At each corner of a 5 t rail cart, a horizontal 12 mm seat plate rests on the axle box and sticks out past the girder's outer web; 480 props a year must tie that overhang to the deck. Taking widths from the cart's centreline and heights from the wheel flanges' lowest point, the web's outer face is at 836, the seat plate's top is at 287 and ends at 885 wide, the deck's underside is at 580, and a skirt with its inner face at 984 hangs down to 440. The prop takes up to 14 kN upward, half of the worst wheel load, and also supports the deck's edge; hardly any of it should show below the skirt outboard of the seat plate.

A flat plate on edge, welded to seat, web and deck, carries this load in its own plane. I cut it by laser from 10 mm S235, as one blank with no bends.

The foot covers the full overhang, 836 to 885. On 49 × 10 mm the 14 kN gives 29 MPa, even before the weld to the web takes its share.

The outer edge rises straight almost to 440, the skirt's lower edge, and then slopes outward, so the wide part stays hidden. It reaches the skirt at 520 and runs up beside it for the last 60 mm, which props the deck over 148 mm. A 30 mm radius where the slope begins avoids a sharp inner corner at the point where the load turns outward.

CAD program (CadQuery, mm):

```python
"""Upper rib."""

import cadquery as cq

TREAD_D = 300
FLANGE_D = 350
AXLE_Z = FLANGE_D / 2
RAIL_Z = (FLANGE_D - TREAD_D) / 2
DECK_W = 2000
DECK_Z = RAIL_Z + 565
OVERHANG = 8
PLATE, THIN_PLATE = 10, 8
UNDER_Z = DECK_Z - PLATE
SIDE_Y = DECK_W / 2 - OVERHANG
SKIRT_Y = SIDE_Y - THIN_PLATE
SKIRT_Z = 440
WEB_Y = 831
FLANGE_Y = 885
SEAT = 100  # from the axle's centre up to the seat plate's underside
HORN_T = 12
HORN_Z = AXLE_Z + SEAT
HORN_TOP = HORN_Z + HORN_T

WEB_FACE = WEB_Y + PLATE / 2
points = [
    (WEB_FACE, HORN_TOP),
    (FLANGE_Y, HORN_TOP),
    (FLANGE_Y, SKIRT_Z),
    (SKIRT_Y, UNDER_Z - 60),
    (SKIRT_Y, UNDER_Z),
    (WEB_FACE, UNDER_Z),
]
thickness = PLATE

result = (
    cq.Workplane("XY")
    .polyline(points)
    .close()
    .extrude(thickness / 2, both=True)
    .edges("|Z")
    .edges(cq.selectors.NearestToPointSelector((FLANGE_Y, SKIRT_Z, 0)))
    .fillet(30)
)
```
